You are designing the cylinder of a gripper that swells a rubber sleeve inside a moulding's pocket. All heights are from its foot.

- A plug with an M27 x 1 thread screws in from below, up to 6.5 mm. Its 20 mm boss goes on to 9 mm.
- The piston has 24.8 mm lands, 8.5 mm long, and a lip seal for a 25 mm bore. At rest its top is at 35 mm; it is drawn down by 10 mm. Its 10 mm rod leaves through the top. Air comes out of the rod's side 1.75 mm above the piston and must get over the piston at once. The space below the piston must breathe.
- A ring with a 14 mm bore, 6 mm long, seats at 44 mm and carries the sleeve.
- On some, a sensor holder is fixed by an M2 screw at 40 mm.

Pressure is 6 bar, 8 at most. The pocket pushes sideways with up to 100 N at 61 mm. Keep the body within 35 mm across. Yearly need: 1,200.

The rod must run true to the piston, so cylinder and rod guide are bored in one chucking, from 6061-T6 bar. Both are greased for life.

Outside it is 30 mm, within the 35 mm allowed, which leaves 2.5 mm of wall round the bore. The bore ends at 35 mm, where the piston rests. A 16 mm gallery, 3.5 mm deep, lies beyond it, so air from the rod spreads over the piston's top even when that is fully up.

The rod's guide runs from 38.5 to 56 mm, with an O-ring groove at 42 mm. It continues through a nose, 14 mm thick and 12 mm long, which seats the ring and gives the guide length against the side push.

At the foot, the M27 x 1 thread ends in a relief, and a taper leads the seal into the bore. The 1.5 mm breather opens into that relief at 8 mm, above the plug's thread and clear of its boss. The M2 hole lies in the solid end, beside the air space, so it can't leak.

The part in FreeCAD (millimetres):

```python
"""Expander body."""

import math

import FreeCAD as App
import Part
from FreeCAD import Vector

BODY_D, BORE, BODY_THREAD = 30, 25, 27  # M27 x 1
SPIGOT_L = 9
BARREL_L, NOSE_D, NOSE_L, BLEED_D, BLEED_Z, BLEED_ANGLE = 44, 14, 12, 1.5, 8, -146
CHAMBER_L, GALLERY_D, GALLERY_L, ROD_SEAL_Z = 35, 16, 3.5, 42
DRAW_D = 10
HOLDER_Z = 5
HOLDER_SCREW_Z = 35


def bevelled(points):
    """Corners (r, z) of a turned contour; a third number is the chamfer on that corner."""
    out = []
    for k, (r, z, *size) in enumerate(points):
        if not size:
            out.append((r, z))
            continue
        before = points[k - 1][:2] if k else (r + (1 if size[0] < 0 else -1), z)
        after = points[k + 1][:2] if k + 1 < len(points) else (r + (1 if size[0] < 0 else -1), z)
        for a, b in (before, after):
            length = math.sqrt((a - r) ** 2 + (b - z) ** 2)
            out.append((r + (a - r) * abs(size[0]) / length, z + (b - z) * abs(size[0]) / length))
    return out


def section(corners):
    points = [Vector(r, 0, z) for r, z in corners]
    return Part.Face(Part.makePolygon(points + points[:1]))


def lathe_section(points):
    """Half section between a contour and the z axis. A negative chamfer at an end opens outward, as at a bore's mouth."""
    contour = bevelled(points)
    ends = [(0, z) for r, z in (contour[-1], contour[0]) if r]
    return section(contour + ends)


def groove_section(d0, d1, z0, z1):
    return section([(d0 / 2, z0), (d1 / 2, z0), (d1 / 2, z1), (d0 / 2, z1)])


def turned(face):
    return face.revolve(Vector(0, 0, 0), Vector(0, 0, 1), 360)


def thread_mouth(d, z, depth):
    """The plain, chamfered lead-in of an inside thread."""
    return [(d / 2 + 0.1, z, -0.3), (d / 2 + 0.1, z + depth), (d / 2, z + depth)]


def point(d):
    """Length of a 118 degree drill's point."""
    return d / 2 / math.tan(math.radians(59))


def drilled(d, depth, thread=0, thread_depth=0):
    """A drilled hole from z = 0 down, with its point and the thread at its major diameter."""
    mouth = [(thread / 2, 0), (thread / 2, -thread_depth), (d / 2, -thread_depth)] if thread else [(d / 2, 0)]
    return turned(lathe_section([(mouth[0][0], 0.5), *mouth[1:], (d / 2, -depth), (0, -depth - point(d))]))


def facing(origin, direction):
    return App.Placement(Vector(*origin), App.Rotation(Vector(0, 0, 1), Vector(*direction)))


BARREL_OUTSIDE = [(BODY_D / 2, 0, 0.2), (BODY_D / 2, BARREL_L, 0.5), (NOSE_D / 2 - 0.03, BARREL_L), (NOSE_D / 2 - 0.03, BARREL_L + NOSE_L, 0.4)]
BARREL_INSIDE = [*thread_mouth(BODY_THREAD, 0, 1.5), (BODY_THREAD / 2, SPIGOT_L), (BODY_THREAD / 2 - 0.5, SPIGOT_L), (BORE / 2, SPIGOT_L + 1.5), (BORE / 2, CHAMBER_L), (GALLERY_D / 2, CHAMBER_L),
                 (GALLERY_D / 2, CHAMBER_L + GALLERY_L), (DRAW_D / 2, CHAMBER_L + GALLERY_L), (DRAW_D / 2, BARREL_L + NOSE_L, -0.3)]
BARREL_GROOVES = [(BORE, BODY_THREAD + 0.2, SPIGOT_L - 2, SPIGOT_L), (DRAW_D, DRAW_D + 2.4, ROD_SEAL_Z, ROD_SEAL_Z + 2)]
BLEED = App.Placement(Vector(0, 0, 0), App.Rotation(Vector(0, 0, 1), BLEED_ANGLE)) * facing((BODY_D / 2, 0, BLEED_Z), (1, 0, 0))
HOLDER_HOLE = facing((BODY_D / 2, 0, HOLDER_Z + HOLDER_SCREW_Z), (1, 0, 0))

body = turned(lathe_section(BARREL_OUTSIDE))
body = body.cut(turned(lathe_section(BARREL_INSIDE)))
for groove in BARREL_GROOVES:
    body = body.cut(turned(groove_section(*groove)))
# 3 deep, and 1 proud of the barrel
bleed = Part.makeCylinder(BLEED_D / 2, 3 + 1, Vector(0, 0, -3))
body = body.cut(bleed.transformed(BLEED.toMatrix()))
body = body.cut(drilled(1.6, 5.8, 2, 4.8).transformed(HOLDER_HOLE.toMatrix()))

result = body.removeSplitter()
Part.show(result)
```
